- Job: close the board bay of a 185 g ducted quadcopter, complete the duct walls there, and be the face it lands on.
- Datum: craft centre, z = 0 on the two side ledges, z towards the ground in flight.
- Ledges: 1.3 mm thick, M2 screws from behind at (±22.85, 0).
- Rotor axes at (±30.05, ±30.05). Blade tips sweep a 25.4 mm radius at z = 4.0 to 5.4.
- Duct rings end at z = 5.7, but only at z = 2.0 within 27 degrees either side of the line to the craft's centre. Across the middle 6.8 mm of each low stretch they are open down to z = -0.7.
- Propeller screw heads reach z = 7.7 and mustn't touch the ground.
- USB socket, 7.5 x 2.5 mm, at (0, 10), mouth at z = 9.8; it must stay reachable.
- A silicone dust plug sits in the socket; its head, 8.2 x 5.2 mm and 0.8 mm thick, is centred at (0, 10.5) and has to shut the cover's opening.
- Warm circuit boards lie underneath.
- Quantity: 2,000 a year.

The rings are missing beside the boards, so this cover has to act as duct wall as well as lid. Its four sides are arcs of 26.2 mm radius about the rotor axes, which leaves the blade tips 0.8 mm. They reach down to 0.3 mm above the low ring walls, and the four round tips stand on the full-height rings. The cover doesn't close the openings in the middle of the low walls: a slot 6.8 mm wide and 3 mm high stays between each duct and the board bay, below the blades' height. So the duct walls aren't complete there, and the cover as drawn misses that need. Each side must get a tongue in its middle, 6.2 mm wide, from 26.2 to 26.7 mm radius about the rotor axis and down to z = -0.4. That leaves the same 0.3 mm seam as elsewhere, and 0.55 mm to the flight board, whose edge lies 27.25 mm from the rotor axis.

The face lies at z = 10.7, 3 mm beyond the propeller screws, so a level landing spares them.

I print it in ASA, which bears the boards' warmth better than PETG. It lies face down, so the roof needs no support. Roof and walls are 1.4 mm.

Two oval bosses, 5 x 4 mm, reach down to the ledges. Their 1.7 mm pilots are 6 mm deep, and the M2 screws form their own thread. A 9 x 6 mm port opens over the USB socket, and the dust plug's head fills it but for a 0.4 mm seam.

The model, in OpenSCAD:

```openscad
// Belly cover.

$fn = 96;
eps = 0.01;

WHEELBASE = 85;
HALF = WHEELBASE / 2 / sqrt(2);  // from the middle to a rotor axis, along x and along y
PLATE_Z = 12;
PLATE_T = 2;
SPACER_H = 4.5;
PLATE_TOP = PLATE_Z + PLATE_T;
FRAME_Z = PLATE_TOP + SPACER_H;
M2_PILOT = 1.7;
LEAD_IN = 0.3;
RING_Z = 9.5;
RING_H = 6;
RING_TOP = RING_Z + RING_H;
NOTCH_ANGLE = 27;
NOTCH_Z = 11.8;
LEDGE_Z = 8.5;
LEDGE_T = 1.3;
COVER_SCREWS = [for (side = [1, -1]) [side * 22.85, 0]];  // through the side ledges
COVER_TOP = 39;
COVER_ROOF = 1.4;
COVER_WALL = 1.4;
COVER_EDGE = 0.6;
COVER_SIDE_R = 26.2;
COVER_TIP_R = 5.8;
SKIRT_PLAY = 0.3;
COVER_Z = FRAME_Z + LEDGE_Z + LEDGE_T;
COVER_BOSS = [5, 4];  // two oval bosses reach down to the ledges
COVER_PILOT = 6;
PORT_W = 9;
PORT_L = 6;
PORT_Y = 10.5;
PORT_CORNER = 0.8;

ARC_STEPS = 48;  // facets in each arc of the plan

top = COVER_TOP - COVER_Z;
rim = FRAME_Z + RING_TOP - COVER_Z;
skirt = FRAME_Z + NOTCH_Z + SKIRT_PLAY - COVER_Z;

function polar(r, angle) = r * [cos(angle), sin(angle)];

// Four sides that follow the ducts' bores, and four round tips.
function cover_plan(inset) =
    let (
        side = COVER_SIDE_R + inset,
        tip = COVER_TIP_R - inset,
        reach = HALF - sqrt(pow(side + tip, 2) - pow(HALF, 2)),
        touch = atan2(HALF, HALF - reach)  // direction from a tip's centre to where it meets a side
    )
    [for (turn = [0:90:270]) each concat(
        [for (i = [0:ARC_STEPS])
            polar(reach, turn) + polar(tip, turn - touch + 2 * touch * i / ARC_STEPS)],
        [for (i = [1:ARC_STEPS - 1])
            polar(WHEELBASE / 2, turn + 45)
            + polar(side, turn + 180 + touch + (90 - 2 * touch) * i / ARC_STEPS)]
    )];

// For an M2 screw that forms its own thread; its mouth lies at the origin, and looks up.
module pilot_hole(depth) {
    r = M2_PILOT / 2;
    rotate_extrude()
        polygon([[0, eps], [r + LEAD_IN + eps, eps], [r, -LEAD_IN], [r, -depth], [0, -depth]]);
}

// The full outline from z = 0 to the top, with its upper edge chamfered.
module blank() {
    outside = cover_plan(0);
    n = len(outside);
    polyhedron(
        points = concat(
            [for (p = outside) [p.x, p.y, 0]],
            [for (p = outside) [p.x, p.y, top - COVER_EDGE]],
            [for (p = cover_plan(COVER_EDGE)) [p.x, p.y, top]]
        ),
        faces = concat(
            [[for (i = [0:n - 1]) i]],
            [[for (i = [n - 1:-1:0]) 2 * n + i]],
            [for (level = [0, n], i = [0:n - 1])
                let (a = level + i, b = level + (i + 1) % n)
                each [[a, a + n, b + n], [a, b + n, b]]]
        ),
        convexity = 6
    );
}

module bosses() {
    for (p = COVER_SCREWS)
        translate([p.x, p.y, -1])
            linear_extrude(top - COVER_ROOF + 2)
                hull()
                    for (s = [-1, 1])
                        translate([0, s * (COVER_BOSS[0] - COVER_BOSS[1]) / 2])
                            circle(d = COVER_BOSS[1]);
}

module hollow() {
    translate([0, 0, -eps])
        linear_extrude(top - COVER_ROOF + eps, convexity = 6)
            polygon(cover_plan(COVER_WALL));

    // open below the skirt
    translate([-WHEELBASE / 2, -WHEELBASE / 2, -eps])
        cube([WHEELBASE, WHEELBASE, skirt + eps]);

    // the tips stand on the rings; the sides reach down into their notches
    for (turn = [0:90:270])
        rotate(turn)
            translate([HALF - COVER_SIDE_R * sin(45 - NOTCH_ANGLE) - 2 * SKIRT_PLAY, -10, -eps])
                cube([10, 20, rim + eps]);
}

difference() {
    blank();

    difference() {
        hollow();
        bosses();
    }

    for (p = COVER_SCREWS)
        translate(p)
            rotate([180, 0, 0])
                pilot_hole(COVER_PILOT);

    // port over the USB socket
    translate([0, PORT_Y, top - COVER_ROOF - eps])
        linear_extrude(COVER_ROOF + 2 * eps)
            offset(r = PORT_CORNER)
                square([PORT_W - 2 * PORT_CORNER, PORT_L - 2 * PORT_CORNER], center = true);
}
```
